A telescopic column has a middle stage that slides up inside an outer one. If the end switch fails, a stop on each of two opposite faces of the middle stage must end the stroke against a steel ring on top of the outer stage.

- The stage's wall is aluminium, 8 mm thick. Nothing may stand out on its inner side.
- The gap to the outer stage is 12 mm.
- The ring's edge stands 1 mm off the stage's face.
- Switch noses reach into the gap from 21 mm beside the face's centre line, and the stop passes them.
- On one of the two faces, an M5 stud 10 mm long is screwed through the outer stage's 8 mm wall from outside and ends 2 mm into the gap. It sits 10 mm beside the centre line and 392 mm under the ring, so the stop passes over it.
- The stop's upper edge lies 550 mm under the ring when the column is closed.
- Each stop takes up to 3.8 kN, upward against the ring.
- 200 a year.

This is a small block in shear, so I saw it from 10 mm flat bar of 6061, mill one broad face down to 9 mm and drill it. It needs no other machining.

It is 9 mm thick, which leaves 3 mm to the outer stage and puts 8 mm of its edge under the ring. At 30 mm wide it passes the switches with 6 mm to spare. The pressure under the ring is 3,800 / (8 × 30) = 16 MPa.

The M5 stud sets the thickness. At the bar's full 10 mm, one of the two stops would have no play there: 12 - 2 - 10 = 0 mm, so it would scrape or jam. At 9 mm it passes the stud with 12 - 2 - 9 = 1 mm to spare, as much as the ring has to the stage.

Two countersunk M6 screws hold it, with their heads flush because of the narrow gap. Each carries 1.9 kN in shear, about 95 MPa. They stand one above the other, 38 mm apart, to resist tipping, since the ring pushes some 5 mm off the wall. That makes the block 56 mm long. Screws 16 mm long enter the wall by 7 of its 8 mm and stay clear of the inside. An 8 mm bar would spare the milling, but it would bring their ends flush with the inside, with nothing left for tolerance.

The model, in FreeCAD:

```python
"""Stage stop, lying on its back: x points up the column, and z = 0 is the middle stage's face."""

import FreeCAD as App
import Part
from FreeCAD import Vector

CLEAR = {3: 3.4, 4: 4.5, 5: 5.5, 6: 6.6, 8: 9, 10: 11}  # ISO 273, medium
SUNK_HEAD = 2.24  # ISO 10642, times the thread
w, h, t, screw_z = 56, 30, 9, 19  # t: passes the M5 stud in the gap by 1


def bore(shape, places, d, depth):
    """A hole downward from each place. Tapped holes have the thread's major diameter."""
    return shape.cut([Part.makeCylinder(d / 2, depth, p - Vector(0, 0, depth)) for p in places])


def countersink(shape, places, m, depth):
    shape = bore(shape, places, CLEAR[m], depth)
    r = SUNK_HEAD * m / 2
    return shape.cut([Part.makeCone(1, r + 1, r, p + Vector(0, 0, 1 - r)) for p in places])


def stop_screws(z):
    return [Vector(x, 0, z) for x in (-screw_z, screw_z)]


stop = Part.makeBox(w, h, t, Vector(-w / 2, -h / 2, 0))
stop = countersink(stop, stop_screws(t), 6, t)

result = stop.removeSplitter()
Part.show(result)
```
